Needed: the first gear of a rice feeder's drive, 1,500 a year, mounted straight on a gearmotor.

- Motor shaft: 12 mm diameter, 32 mm long from the motor's face. Its last 25 mm have a flat, 5.0 mm from the axis.
- Mating gear: 36 teeth, module 1.5, 20°, at 54 mm centres. Its teeth lie 20 to 32 mm from the motor's face.
- A plate covers the first 8 mm of the shaft; the housing's floor is 33 mm from the motor's face. The pocket is 60 mm across.
- 60 rpm; 5 N m rated and 6.5 N m at the current limit, with many starts and stops.
- It must not creep along the shaft. It is fitted before the housing closes, while its side can still be reached.
- Runs in grease.

54 mm centres with a 36-tooth mate ask for 36 teeth here as well, 57 mm over the tips in a 60 mm pocket. The tooth force at the limit is 6.5 / 0.027 = 241 N, about 35 MPa at the root over a 12 mm face. C45, hobbed and blackened, is enough.

Many starts would work a set screw loose if it carried the torque. I therefore broach the bore to a D, with its flat 5.02 mm from the axis, 0.02 mm off the shaft's. The flat drives, and an M5 set screw pressing on it only stops creep.

The screw sits in a hub of 26 × 10 mm on the motor's side. Hub and teeth together are 22 mm long and lie wholly on the shaft's flat, with 2 mm left to the plate.

CAD program (FreeCAD, mm):

```python
"""Feed pinion. z = 0 is the teeth's far end, 32 mm from the motor's face; Z points to the motor."""

import math
import FreeCAD as App
import Part
from FreeCAD import Vector

RIGHT = Vector(1, 0, 0)
UP = Vector(0, 0, 1)
MODULE = 1.5
BACKLASH = 0.12
PINION_TEETH = 36
GEAR_FACE = 12
GEAR_HUB = (26, 10)
SHAFT = 12
PINION_FLAT = 5.02


def polar(radius, degrees):
    return Vector(radius * math.cos(math.radians(degrees)), radius * math.sin(math.radians(degrees)), 0)


def teeth(count):
    """A 20 degree involute spur gear with a tooth on X."""
    pitch = MODULE * count / 2
    base, root, tip = pitch * math.cos(math.radians(20)), pitch - 1.25 * MODULE, pitch + MODULE

    def half_tooth(r):
        involute = [math.tan(a) - a for a in (math.acos(base / pitch), math.acos(min(base / r, 1)))]
        return math.degrees((math.pi * MODULE / 2 - BACKLASH) / (2 * pitch) + involute[0] - involute[1])

    def point(r, tooth, side):
        return polar(r, 360 * tooth / count + side * half_tooth(r))

    start, edges = pitch - 0.85 * MODULE, []
    for k in range(count):
        a, b = ([point(r, k, side) for r in (root, start, pitch, tip)] for side in (-1, 1))
        edges += [
            Part.LineSegment(a[0], a[1]).toShape(),
            Part.Arc(a[1], a[2], a[3]).toShape(),
            Part.LineSegment(a[3], b[3]).toShape(),
            Part.Arc(b[3], b[2], b[1]).toShape(),
            Part.LineSegment(b[1], b[0]).toShape(),
            Part.LineSegment(b[0], point(root, k + 1, -1)).toShape(),
        ]
    return Part.Face(Part.Wire(edges))


height = GEAR_FACE + GEAR_HUB[1]

# Teeth on z = 0, with the hub above them.
wheel = teeth(PINION_TEETH).extrude(UP * GEAR_FACE)
hub = Part.makeCylinder(GEAR_HUB[0] / 2, GEAR_HUB[1], UP * GEAR_FACE)

bore = Part.makeCylinder(SHAFT / 2, height)
flat = Part.makeBox(SHAFT / 2 + 1 - PINION_FLAT, 8, height, Vector(PINION_FLAT, -4, 0))
bore = bore.cut(flat)  # driven by the motor shaft's flat

# A hole inward from the hub's side.
hole = Part.makeCylinder(5 / 2, 10.5, Vector(GEAR_HUB[0] / 2 - 10, 0, GEAR_FACE + GEAR_HUB[1] / 2), RIGHT)

gear = wheel.fuse(hub).removeSplitter().cut(bore).cut(hole)

result = gear
Part.show(result)
```
